Two shoes guide the slide of a ring bender's top roll; we need 300 a year. Heights count from the roll's axis, widths from the slide's middle plane.

The slide's side, at 50 mm, has a groove 32 mm wide with its floor at 38 mm, from 53 above to 53 below. M10 threads in it lie 31 mm above and below.

Each shoe carries four bronze pads, 100 x 30 x 5 mm, each with M5 screws 70 mm apart and a central grease slot, 22 x 6, across its width. They run between hardened ways 56 mm apart, 32 mm wide, centred at 69 mm. Over the 105 mm stroke the ways serve from 58 above to 277 below. A 5 mm felt wiper on each end must stay on them.

The cylinder's 57.7 kN acts up to 142 mm behind the load. Scale is about; one nipple below the slide greases all pads.

Tilt is best taken far apart, so the shoe is 315 mm long, from 53 above the axis to 262 below; both felts then stay on the ways. Its pads sit 215 mm apart. Half the tilt, 57.7 × 0.142/2 = 4.1 kN m, gives 19 kN per pad, or about 7 MPa on the 2,600 mm² left by slot and screws.

The lower pads hang below the slide. At the upper pads' run-out the shoe sees 19 kN × 164 mm on 13,800 mm³, about 225 MPa, which C45 bears.

It is milled from square bar. A foot 32 mm wide fills the slide's groove, and the 53 mm body clears each way by 1.5 mm. Foot and pad seats are finished from one zero, so the pads line up with the slide. The seats end in 12 mm radii, which soften the notch.

A gun-drilled 5 mm gallery, 270 mm long, feeds cross holes to all pads.

CAD program (CadQuery, mm):

```python
"""Slide shoe. Its foot lies in the slide's groove and takes the tilt of the overhung roll to four pads, which one gallery greases; x is up from the roll's axis, z outward from the groove's floor, 38 mm from the slide's middle plane"""

import cadquery as cq

RIGHT = (1, 0, 0)
LEFT = (-1, 0, 0)
UP = (0, 0, 1)
SIDES = (1, -1)
PITCH = {4: 0.7, 5: 0.8, 6: 1, 8: 1.25, 10: 1.5, 12: 1.75, 24: 3}
CLEAR = {4: 4.5, 5: 5.5, 6: 6.6, 8: 9, 10: 11, 12: 13.5}
SHEET = 2
COVER_Y = 16
PLATE_T = 25
FRONT_Y = COVER_Y + SHEET
REAR_Y = 106
ROOM_Y = FRONT_Y + PLATE_T
SLIDE_W, SLIDE_H, WAY_PLAY = 100, 106, 0.1
BAR_X = 69
BAR_SEAT = 4
LINER_T = 6
GIB_T = 8
GIB_GAP = 1
LINER_Y, GIB_Y = ROOM_Y - BAR_SEAT + LINER_T, REAR_Y + BAR_SEAT - GIB_GAP - GIB_T  # their running faces
WAY_GAP = GIB_Y - LINER_Y
SHOE_T = 48
SHOE_H = 315
SHOE_TOP = SLIDE_H / 2
SHOE_LET_IN = 12
SHOE_SCREW_Z = 31
SHOE_COUNTERBORE = (18, 11)
SHOE_W, SHOE_FOOT, SHOE_WEB, SHOE_RUN_OUT = 32, 13, WAY_GAP - 3, 12  # the groove for the foot ends 7 mm short of the recess for the slide's rear bearing
SHOE_NIPPLE = (-140, 9, 0)
GALLERY_Y = 11
GALLERY_Z = 23
GALLERY_D = 5
NIPPLE_THREAD = 8
PAD_L = 100
PAD_T = 5
PAD_SCREWS = (-35, 35)
PAD_THREAD = 9
PAD_SEAT = (WAY_GAP - WAY_PLAY) / 2 - PAD_T
SHOE_X = SLIDE_W / 2 - SHOE_LET_IN
SHOE_ENDS = ((SHOE_TOP, LEFT), (SHOE_TOP - SHOE_H, RIGHT))  # place, way in
PAD_Z = BAR_X - SHOE_X
GALLERY_L = SHOE_H - PAD_L / 2 + GALLERY_D
PAD_XS = [x + inward[0] * PAD_L / 2 for x, inward in SHOE_ENDS]
WIPER_SCREWS = (-9, 9)
WIPER_THREAD = 11


def holes(starts, along, *section):
    """Holes of one half section, (diameter, depth) from the mouth inward."""
    hole = (
        cq.Workplane("XZ")
        .polyline([(0, 0), *((d / 2, z) for d, z in section)])
        .close()
        .revolve(360, (0, 0, 0), (0, 1, 0))
        .val()
    )
    return cq.Workplane("XY").newObject(
        [hole.moved(cq.Location(cq.Plane(origin=start, normal=along))) for start in starts]
    )


def tap(starts, along, d, depth):
    """Blind threads; the core hole runs three pitches further."""
    core, end = d - PITCH[d], depth + 3 * PITCH[d]
    return holes(starts, along, (d, 0), (d, depth), (core, depth), (core, end), (0, end + 0.3 * core))


def grease_hole(start, along, depth):
    """M6 for a nipple, or for the plug at the gallery's top end; its core hole leads the grease on."""
    core = 6 - PITCH[6]
    return holes(
        [start], along, (6, 0), (6, NIPPLE_THREAD), (core, NIPPLE_THREAD), (core, depth), (0, depth + 0.3 * core)
    )


middle = SHOE_TOP - SHOE_H / 2
foot = cq.Workplane("XY", origin=(middle, 0, 0)).rect(SHOE_H, SHOE_W).extrude(SHOE_FOOT)
web = cq.Workplane("XY", origin=(middle, 0, SHOE_FOOT)).rect(SHOE_H, SHOE_WEB).extrude(SHOE_T - SHOE_FOOT)
pad_seats = (
    cq.Workplane("XY", origin=(0, 0, SHOE_FOOT))
    .pushPoints([(x, s * (PAD_SEAT + SHOE_RUN_OUT)) for x in PAD_XS for s in SIDES])
    .slot2D(PAD_L + 2 + 2 * SHOE_RUN_OUT, 2 * SHOE_RUN_OUT)
    .extrude(SHOE_T - SHOE_FOOT)
)
part = foot.union(web.cut(pad_seats))

for s in SIDES:
    part = part.cut(
        tap([(x + step, s * PAD_SEAT, PAD_Z) for x in PAD_XS for step in PAD_SCREWS], (0, -s, 0), 5, PAD_THREAD)
    )

part = (
    part.faces(">Z")
    .workplane(origin=(0, 0, SHOE_T))
    .pushPoints([(k * SHOE_SCREW_Z, 0) for k in SIDES])
    .cboreHole(CLEAR[10], *SHOE_COUNTERBORE)
)

part = part.cut(grease_hole((SHOE_TOP, GALLERY_Y, GALLERY_Z), LEFT, GALLERY_L))
part = part.cut(grease_hole(SHOE_NIPPLE, UP, GALLERY_Z + GALLERY_D))
pad_feeds = (
    cq.Workplane("XZ", origin=(0, 0, GALLERY_Z))
    .pushPoints([(x, 0) for x in PAD_XS])
    .circle((GALLERY_D - 1) / 2)
    .extrude(SHOE_WEB / 2, both=True)
)
part = part.cut(pad_feeds)

for x, inward in SHOE_ENDS:
    part = part.cut(tap([(x, 0, SHOE_T / 2 + z) for z in WIPER_SCREWS], inward, 5, WIPER_THREAD))

result = part
```
